Design the plate that closes the driven end of a linear axis and carries its motor in line with the ball screw, 34 mm above the base's underside. The base's end face offers M4 threads at ±65 mm, 7 and 41 mm up, and 4 mm dowels at ±66 mm, 30.5 mm up; the motor has a 57 mm square flange 5 mm thick, a 38.1 mm pilot and four M5 screws on a 47.14 mm square, weighs 1.2 kg, is 95 mm long and gives 1.9 N m. A 25 mm coupling ends 7 mm before the flange, and a sheet cover rests on top at 69.5 mm, with M3 screws at ±32 mm, and slopes down to 59 mm at ±59.5 mm; 240 a year, indoors.

Motor and screw must share one axis, so the register for the pilot and the dowel holes are made in one clamping. That calls for milling, here from 10 mm thick 6061-T6. The register is 38.2 mm and the dowel holes 4.03 mm, so both parts slip on by hand. The flexible coupling takes up the small error that is left.

The register goes right through, which also gives the 25 mm coupling room: it reaches 3 mm into the plate.

With 10 mm, an M5 x 12 motor screw has 7 mm of thread behind the flange. The M4 heads are sunk 4.5 mm and keep 5.5 mm of metal under them. The motor's weight adds only 12 N x 48 mm = 0.6 N m.

The top edge follows the cover's slope and holds its M3 threads. The lower edge is relieved by 3 mm in the middle.

CAD program (build123d, mm):

```python
"""Motor plate."""

import math
from build123d import *

PITCH = {3: 0.5, 4: 0.7, 5: 0.8, 6: 1, 8: 1.25, 14: 1}  # M14 is a fine thread
TAP_DRILL = {3: 2.5, 4: 3.3, 5: 4.2, 6: 5, 8: 6.8, 14: 13}
CLEAR = {3: 3.4, 4: 4.5, 5: 5.5, 6: 6.6, 8: 9}
COUNTERBORE = {3: 6.2, 4: 7.5, 5: 9.5, 6: 11}
LEAD_IN = 0.5
SLIP = 0.03
DOWEL_D = 4  # ISO 2338, in the base's end face
RIGHT = (1, 0, 0)
LEFT = (-1, 0, 0)
UP = (0, 0, 1)
SIDES = (-1, 1)
MODULE_W = 140
SCREW_Z = 34
MOTOR_PLATE_T = 10
PORTS = [(s * 65, z) for s in SIDES for z in (7, 41)]
END_DOWELS = [(s * 66, 30.5) for s in SIDES]
RELIEF_W, RELIEF_H = 65, 3
COVER_FLAT = 85
COVER_Z = 69.5
COVER_EDGE_Z = 59
COVER_SCREW_Y = 32
NEMA_PITCH = 47.14
NEMA_PILOT = 38.1
NEMA_HOLES = [(a * NEMA_PITCH / 2, b * NEMA_PITCH / 2) for a in SIDES for b in SIDES]


def facing(way, points, across=None):
    """Places at the points, with z along way."""
    return [Plane(p, x_dir=across, z_dir=way).location for p in points]


def drill(way, points, d, depth):
    """Holes into the face that looks along way."""
    with Locations(*facing(way, points)):
        Cylinder(d / 2, depth, align=(Align.CENTER, Align.CENTER, Align.MAX), mode=Mode.SUBTRACT)


def sink(way, points, d, wide):
    with Locations(*facing(way, points)):
        Cone(d / 2, wide / 2, (wide - d) / 2, align=(Align.CENTER, Align.CENTER, Align.MAX), mode=Mode.SUBTRACT)


def tap(way, points, m, depth):
    """Blind threads, with the tap drill three pitches deeper."""
    drill(way, points, m, depth)
    drill(way, points, TAP_DRILL[m], depth + math.ceil(3 * PITCH[m]))


def counterbore(way, points, m, depth, through):
    drill(way, points, CLEAR[m], through)
    drill(way, points, COUNTERBORE[m], depth)


def seat(way, points, d, depth):
    """Bores for a fit, with a lead-in."""
    drill(way, points, d, depth)
    sink(way, points, d, d + 2 * LEAD_IN)


def outline(*corners):
    """A polygon through the corners, taken anticlockwise."""
    turn = sum(a[0] * b[1] - a[1] * b[0] for a, b in zip(corners, corners[1:] + corners[:1]))
    return Polygon(*(corners if turn > 0 else corners[::-1]), align=None)


def both_sides(*half):
    """The corners of a shape that is symmetric about x = 0, from those of its right half."""
    return (*half, *((-x, y) for x, y in reversed(half)))


def at_x(points, x):
    return [(x, y, z) for y, z in points]


def about(centre, points):
    return [(centre[0] + a, centre[1] + b) for a, b in points]


def module_end(thickness):
    """An end plate from x = 0 (outside) to its thickness, with the dowels and screws of the base, and the cover's screws."""
    w, shoulder = MODULE_W / 2, COVER_EDGE_Z - 4
    with BuildPart() as plate:
        with BuildSketch(Plane.YZ):
            outline(*both_sides((RELIEF_W / 2 - 8, RELIEF_H), (RELIEF_W / 2 + 2, 0), (w, 0), (w, shoulder - 3), (COVER_FLAT / 2 - 1, COVER_Z)))
        extrude(amount=thickness)
        counterbore(LEFT, at_x(PORTS, 0), 4, 4.5, thickness)
        seat(RIGHT, at_x(END_DOWELS, thickness), DOWEL_D + SLIP, thickness)
        tap(UP, [(thickness / 2, s * COVER_SCREW_Y, COVER_Z) for s in SIDES], 3, 8)
    return plate.part


with BuildPart() as plate:
    add(module_end(MOTOR_PLATE_T))
    seat(LEFT, [(0, 0, SCREW_Z)], NEMA_PILOT + 0.1, MOTOR_PLATE_T)
    drill(LEFT, at_x(about((0, SCREW_Z), NEMA_HOLES), 0), 5, MOTOR_PLATE_T)

result = plate.part
```
